At each rear corner of a die bonder's steel cabinet an upright part joins the side wall, the rear cover and the rails of the rear frame; it is needed 24 times a year, half of them for the left side and half for the right. Heights count from the floor: 30 mm square rails meet it at 80 to 110 mm and at 1748 to 1778 mm, where the roof sheet begins, the side wall has five M5 screws from 184 to 1676 mm at a pitch of 373 mm, and the rear cover four from 270 to 1710 mm at 480 mm. The hood's gas spring pushes its top toward the rear with about 280 N through the upper rail, service staff reach round it when the cover is off, and parts this long do not fit the maker's deburring tumbler.

Left and right posts differ only in which side faces the wall. I drill and tap the five wall holes through both sides of the tube, so one part serves both corners.

It is a 30 mm square steel tube like the rails it is welded to, sawn to 1698 mm to reach from the lower rail's underside to the roof. The 4 mm wall takes M5 threads with five turns, so no nuts are needed inside. The four holes for the cover go through the rear wall only.

Strength is ample. The push of 280 N acts 87 mm above the highest wall screw, which makes 24 N m; with a section modulus of about 2800 mm³ that is 9 MPa.

Sawn ends are sharp and hands come near them. As the post cannot be tumbled, its end edges are brushed to a 0.3 mm bevel before painting.

The model, in FreeCAD:

```python
"""Rear post."""

import FreeCAD as App
import Part
from FreeCAD import Vector

FRONT = Vector(-1, 0, 0)
LEFT = Vector(0, 1, 0)


def row(count, pitch, middle=0):
    return [middle + (k - (count - 1) / 2) * pitch for k in range(count)]


SKIRT_Z = 80
TOP_Z = 1780
SHEET, SHEET_BREAK = 2, 0.3
ROOF_Z = TOP_Z - SHEET
POST = 30
POST_WALL = 4
REAR_SCREW_Z = row(5, 373, 930)
COVER_MID = 990
COVER_SCREW_Z = row(4, 480, COVER_MID)
TUBE_CORNER = 1.5  # outer radius of hollow sections, in walls


def pad(x, y, z, r):
    """Extrudes a rectangle with corners of radius r."""
    start, end = z
    box = Part.makeBox(x, y, end - start, Vector(-x / 2, -y / 2, start))
    corners = [e for e in box.Edges if abs(e.Curve.Direction.z) > 0.5]
    return box.makeFillet(r, corners)


def tube(x, y, z, wall):
    outside = pad(x, y, z, TUBE_CORNER * wall)
    inside = pad(x - 2 * wall, y - 2 * wall, z, wall / 2)
    return outside.cut(inside)


def holes(d, points, depth, way):
    return [Part.makeCylinder(d / 2, depth, p, way) for p in points]


part = tube(POST, POST, (SKIRT_Z, ROOF_Z), POST_WALL)
end_edges = [e for e in part.Edges if abs(e.CenterOfMass.z - (SKIRT_Z + ROOF_Z) / 2) > 1]
part = part.makeChamfer(SHEET_BREAK, end_edges)
part = part.cut(
    holes(5, [Vector(0, -POST / 2, z) for z in REAR_SCREW_Z], POST, LEFT)
    + holes(5, [Vector(POST / 2, 0, z) for z in COVER_SCREW_Z], POST_WALL, FRONT)
)

result = part
Part.show(result)
```
